This plate closes the top of a robot's pedestal and carries the robot. Measured from the robot's mounting face and the waist axis, the pedestal's shell, 970 mm outside with a 12 mm wall, ends 38 mm below and is welded on. The robot stands on four feet, each 66 × 170 mm with round ends and centred 396 mm out on the diagonals, which need one flat plane. Eight M24 screws on an 800 mm circle, in pairs 15° apart about the diagonals, hold it and end 36 mm below the mounting face. Guide sleeves of 45 mm outside diameter surround the screws at 37.5° and 217.5° and reach 8 mm down. A loose cable loop hangs through the middle and needs 500 mm clear; fitters reach up past it, from a hand hole in the shell, to screw its clamp shut. The robot weighs 1.65 t and tilts with up to 20 kN m. The hall is hosed down; 1,000 robots are made a year, but an integrator builds the pedestals in smaller lots.

The plate needs thread depth and four true pads, not a fine surface all over. I flame-cut it from 40 mm S235, 1,020 mm across, which leaves 25 mm outside the shell for the weld.

Welding distorts it, so only afterwards are four pads, 110 × 220 mm, milled 2 mm deep in one set-up with the two 45 mm sleeve bores. The pads are at least 22 mm larger than the feet all round, so that the feet bear wholly on milled metal.

At 20 kN m the most loaded screw pulls 4 × 20 / (8 × 0.8) = 12.5 kN, less 2 kN for the robot's weight. The threads go right through, 38 mm deep. The screws hold in 36 mm of them, and still in 28 mm under the sleeves, which is 1.17 times the screw's diameter.

The middle opening is 560 mm, to let the cable loop sway. The outer rim is broken by 0.5 mm for the hands that reach it, and so are the opening's two edges: fitters reach through to the cable's clamp, and a sharp flame-cut edge would cut their arms. Paint covers the rest. The pads lie 2 mm under the face around them, so hose water would stand on the bare steel round the feet and rust it: I have that strip filled flush with polyurethane sealant, 0.11 litre for the four feet. It is laid round a template of the foot just before the robot is set down, whose base then hides most of the strip, and the steel under the feet stays clean.

The model, in FreeCAD:

```python
"""Top plate."""

import math
import FreeCAD as App
import Part
from FreeCAD import Vector

EDGE_BREAK = 0.5
TOP_D, TOP_THICK, TOP_SKIM = 1020, 40, 2
TOP_OPENING = 560
BASE_CIRCLE = 800
BASE_PAIR = 15
PAD_LENGTH, PAD_WIDTH, PAD_CORNER = 110, 220, 10
SLEEVE_D, SLEEVE_DEPTH, SLEEVE_LEAD = 45, 8, 0.8
BOLT_D = 24


def polar(radius, degrees, z=0):
    return Vector(radius * math.cos(math.radians(degrees)), radius * math.sin(math.radians(degrees)), z)


def both(size):
    return -size / 2, size / 2


DIAGONALS = (45, 135, 225, 315)
BOLT_ANGLES = [a + half for a in DIAGONALS for half in both(BASE_PAIR)]
SLEEVE_ANGLES = BOLT_ANGLES[0], BOLT_ANGLES[4]

bottom = TOP_SKIM - TOP_THICK
plate = Part.makeCylinder(TOP_D / 2, TOP_THICK, Vector(0, 0, bottom))
plate = plate.cut(Part.makeCylinder(TOP_OPENING / 2, TOP_THICK + 2, Vector(0, 0, bottom - 1)))
circles = [e for e in plate.Edges if isinstance(e.Curve, Part.Circle)]
plate = plate.makeChamfer(EDGE_BREAK, circles)  # the rim and the opening, which hands reach

# filled flush with sealant round the feet
pad = Part.makeBox(PAD_LENGTH, PAD_WIDTH, TOP_SKIM + 1,
                   Vector(BASE_CIRCLE / 2 - 4 - PAD_LENGTH / 2, -PAD_WIDTH / 2, 0))
corners = [e for e in pad.Edges if e.BoundBox.ZLength > TOP_SKIM]
pad = pad.makeFillet(PAD_CORNER - 0.01, corners)
plate = plate.cut([pad.rotated(Vector(0, 0, 0), Vector(0, 0, 1), a) for a in DIAGONALS])

for a in SLEEVE_ANGLES:
    plate = plate.cut(Part.makeCylinder(SLEEVE_D / 2, SLEEVE_DEPTH + 1, polar(BASE_CIRCLE / 2, a, -SLEEVE_DEPTH)))
    plate = plate.cut(Part.makeCone(SLEEVE_D / 2, SLEEVE_D / 2 + SLEEVE_LEAD, SLEEVE_LEAD,
                                    polar(BASE_CIRCLE / 2, a, -SLEEVE_LEAD)))

plate = plate.cut([Part.makeCylinder(BOLT_D / 2, TOP_THICK + 2, polar(BASE_CIRCLE / 2, a, bottom - 1))
                   for a in BOLT_ANGLES])

result = plate
Part.show(result)
```
